- Plain bearing for the axle stubs of a pool cleaner. Three are fitted in each robot: two for the rear wheels, one for a brush drive.
- Seat: a bore in a plastic frame, 9.5 mm long, which narrows from 25 mm at its outer face to 24.81 mm at its inner end. From its outer face a slot 3.3 mm wide and 2.6 mm deep reaches out to 15.3 mm from the axis.
- Stub: acetal, 20 mm at its shoulder, tapering to 19.77 mm at the seat's inner end. Its shoulder faces the bearing 11.4 mm from the seat's inner end.
- On the inner side a ring of 25 to 29 mm diameter turns close to the frame, and nothing may stand out there.
- About 50 N while running, at up to 130 rpm; 200 N at rest when the robot is set down hard.
- Works under water, with chlorine and fine sand, and can't be greased.
- 60,000 a year.

Water is the only lubricant, so I want a plastic unlike the acetal stub, since like plastics tend to wear each other. HDPE slides well, absorbs almost no water and lets sand bed in. It is soft, but 50 N on 20 x 11 mm is only 0.23 MPa, and 200 N at rest gives 0.9 MPa.

The bush is a moulded sleeve with a bore of 20.3 mm at the flange and 20.08 mm at the inner end. It tapers with the stub, so the play is 0.3 mm all along before the bush is pressed in. The press fit closes the bore by less than 0.1 mm, which leaves the stub a little over 0.2 mm for water and fine grit. Outside it is 25.08 mm at the flange and tapers slightly inward, which makes it start easily and end as a light press fit.

A flange of 29 x 1.5 mm stops it on the frame's outer face and leaves 0.4 mm to the stub's shoulder. That shoulder keeps it from creeping out. A key 3 mm wide under the flange drops into the slot, so the stub turns in the bush and not the bush in the frame. The inner end is flush and chamfered.

CAD program (build123d, mm):

```python
"""Bush. Plain bearing, keyed in the side frame; the shoulder of its wheel or pinion keeps it in"""

from math import radians, tan
from build123d import *

DRAFT = 0.7
LEAN = tan(radians(DRAFT))
FINE = 0.01  # draft of the bore and the outside, per mm of length on each side
RUN = 0.3
JOURNAL_D, BUSH_D, BUSH_L, BUSH_FLANGE = 20, 25, 9.5, 1.5
KEY_W, KEY_H = 3, 2.3  # the key that stops the bush from turning


def peg(d, z0, z1, at=(0, 0), lean=LEAN):
    """A round boss or core pin: d across at z0, drafted toward z1."""
    plane = Plane((*at, z0), x_dir=(1, 0, 0), z_dir=(0, 0, 1 if z1 > z0 else -1))
    h = abs(z1 - z0)
    return Solid.make_cone(d / 2, d / 2 - lean * h, h, plane) if lean else Solid.make_cylinder(d / 2, h, plane)


def rod(d, z0, z1, at=(0, 0)):
    return peg(d, z0, z1, at, 0)


def block(x0, x1, y0, y1, z0, z1):
    return Solid.make_box(abs(x1 - x0), abs(y1 - y0), abs(z1 - z0), Plane((min(x0, x1), min(y0, y1), min(z0, z1))))


with BuildPart() as part:
    add([peg(BUSH_D + 0.08, BUSH_L, 0, lean=FINE), rod(BUSH_D + 4, BUSH_L, BUSH_L + BUSH_FLANGE)])
    add(block(BUSH_D / 2 - 1, BUSH_D / 2 + 1.5, -KEY_W / 2, KEY_W / 2, BUSH_L - KEY_H, BUSH_L))
    add(peg(JOURNAL_D + RUN, BUSH_L + BUSH_FLANGE, 0, lean=FINE), mode=Mode.SUBTRACT)
    chamfer(part.edges().group_by(Axis.Z)[0], 0.5)
    chamfer(part.edges().group_by(Axis.Z)[-1].sort_by(SortBy.RADIUS)[0], 0.4)

result = part.part
```
